- Slows a small motor 6 to 1 and drives a toy aircraft's propeller.
- Datum: top of the rotor shaft's flange, on the shaft axis; z up, mm.
- Shaft: 2.0 across up to its end at z 29.1, with an M2 thread on the top 9.0; the gear sits on its 3.4 flange and must not slip.
- Pinion: brass, 9 teeth, module 0.3, 20°, profile shift +0.4, axis 9.45 away, z 0.1 to 3.1.
- Propeller: its stem rests on the gear at z 11.1, with two dogs 1.4 wide and 1.6 long that reach down, 4.1 across both.
- Housing: 17.2 bore, floor at z -0.3, roof at z 3.0. Above z 5.4 only a 5.0 hole is free for a turning part. The shaft rises 0.35 in flight.
- Duty: 7.5 mN m at 5,100 rpm; 12 mN m for 0.3 s if the propeller is blocked. No regular greasing.
- Quantity: 400,000 a year.

Acetal runs on brass with little friction and without regular grease, and it moulds accurately enough for module 0.3. The ratio sets 54 teeth. A shift of -0.4 matches the pinion's +0.4 and keeps the centres at 9.45 mm.

The teeth are 2.0 mm wide and 16.6 mm across the tips, which leaves 0.3 mm to the housing all round. A blocked propeller puts 12 / 8.1 = 1.5 N on a tooth, about 7 MPa at its root.

The web is thinned to 1.0 mm and has four holes, so the disc is closer in thickness to the rim and hub. A tall hub, under 4.6 mm across, rises through the 5.0 mm hole to the propeller. A slot across its top, 1.46 mm wide and 1.8 mm deep, takes the dogs.

The bore is 0.06 mm tight over about 4 mm next to the flange and 0.06 mm loose above, so only those 4 mm grip. They go on first, though, so the gear does not slide on: it must be pressed down all 29 mm of shaft, from the threaded end to the flange. A pin gate on the slot's floor fills the gear from the middle. Its mark must stay under 0.2 mm high, the room below the dogs; on the hub's top it would tilt the propeller.

CAD program (build123d, mm):

```python
"""Main gear. z = 0 lies 5.4 mm below the brief's datum, the top of the shaft's flange; z is up in both."""

import math
from build123d import *

RIB_DRAFT = 0.6
MODULE = 0.3
GEAR_TEETH = 54
SHIFT = 0.4
BACKLASH = 0.04
GEAR_Z, GEAR_H, GEAR_HUB_D = 5.6, 2.0, 4.4
SHAFT_D = 2.0
FLANGE_Z = 4.5
FLANGE_H = 0.9
STEM_LOW = 16.5
DOG_W = 1.4
DOG_H = 1.6


def slope(angle):
    return math.tan(math.radians(angle))


def polar(radius, angle):
    return radius * math.cos(math.radians(angle)), radius * math.sin(math.radians(angle))


class Peg(BasePartObject):
    """A boss or hole along z: d across at z0, narrowing by its draft toward z1."""

    def __init__(self, d, z0, z1, draft=RIB_DRAFT, mode=Mode.ADD):
        base, h = Plane((0, 0, z0), x_dir=(0.8, 0.6, 0), z_dir=(0, 0, z1 - z0)), abs(z1 - z0)
        solid = Solid.make_cone(d / 2, d / 2 - h * slope(draft), h, base) if draft else Solid.make_cylinder(d / 2, h, base)
        super().__init__(solid, mode=mode)


class Rib(BasePartObject):
    """A rib or pocket along z: x and y give its sides at z0, and it narrows by its draft toward z1."""

    def __init__(self, x, y, z0, z1, draft=RIB_DRAFT, mode=Mode.ADD):
        (x0, x1), (y0, y1) = (sorted(v) if isinstance(v, tuple) else (-v / 2, v / 2) for v in (x, y))
        ends = ((0, z0), (abs(z1 - z0) * slope(draft), z1))
        rims = [Wire.make_polygon([(x0 + t, y0 + t, z), (x1 - t, y0 + t, z), (x1 - t, y1 - t, z), (x0 + t, y1 - t, z)]) for t, z in ends]
        super().__init__(Solid.make_loft(rims, ruled=True), mode=mode)


def teeth(count, shift, tip_d):
    """The outline of a 20 degree involute spur gear, with a tooth on +x."""
    pitch, angle = MODULE * count / 2, math.radians(20)
    base, root, tip = pitch * math.cos(angle), pitch - MODULE * (1.25 - shift), tip_d / 2
    involute = lambda a: math.tan(a) - a
    at_base = (MODULE * (math.pi / 2 + 2 * shift * math.tan(angle)) - BACKLASH) / (2 * pitch) + involute(angle)
    half = lambda r: math.degrees(at_base - involute(math.acos(min(base / r, 1))))
    start = max(root, base)
    radii = [start, start + 0.4 * (tip - start), tip]
    with BuildSketch() as gear:
        with BuildLine():
            for k in range(count):
                mid, step = 360 * k / count, 360 / count
                for way in (-1, 1):
                    ThreePointArc(*(polar(r, mid + way * half(r)) for r in radii))
                    if root < start:
                        Line(polar(root, mid + way * half(start)), polar(start, mid + way * half(start)))
                CenterArc((0, 0), tip, mid - half(tip), 2 * half(tip))
                CenterArc((0, 0), root, mid + half(start), step - 2 * half(start))
        make_face()
    return gear.sketch


web = (GEAR_Z + 0.5, GEAR_Z + GEAR_H - 0.5)
outline = teeth(GEAR_TEETH, -SHIFT, MODULE * (GEAR_TEETH + 2 - 2 * SHIFT))
with BuildPart() as gear:
    extrude(outline.moved(Location((0, 0, GEAR_Z))), amount=GEAR_H, dir=(0, 0, 1))
    Peg(13, GEAR_Z, web[0], 5, mode=Mode.SUBTRACT)
    Peg(13, GEAR_Z + GEAR_H, web[1], 5, mode=Mode.SUBTRACT)
    with PolarLocations(4.4, 4, 45):
        Peg(2.6, *web, 0, mode=Mode.SUBTRACT)
    Peg(GEAR_HUB_D, web[0], FLANGE_Z + FLANGE_H, 0)
    Peg(GEAR_HUB_D + 0.1, web[0], STEM_LOW)
    Rib(6, DOG_W + 0.06, STEM_LOW, STEM_LOW - DOG_H - 0.2, 0, mode=Mode.SUBTRACT)  # the slot that drives the propeller
    Peg(SHAFT_D - 0.06, FLANGE_Z, GEAR_Z + 4, 0, mode=Mode.SUBTRACT)
    Peg(SHAFT_D + 0.06, GEAR_Z + 4, STEM_LOW, 0, mode=Mode.SUBTRACT)
    Peg(SHAFT_D + 0.4, FLANGE_Z + FLANGE_H, FLANGE_Z + FLANGE_H + 0.45, 30, mode=Mode.SUBTRACT)

result = gear.part
```
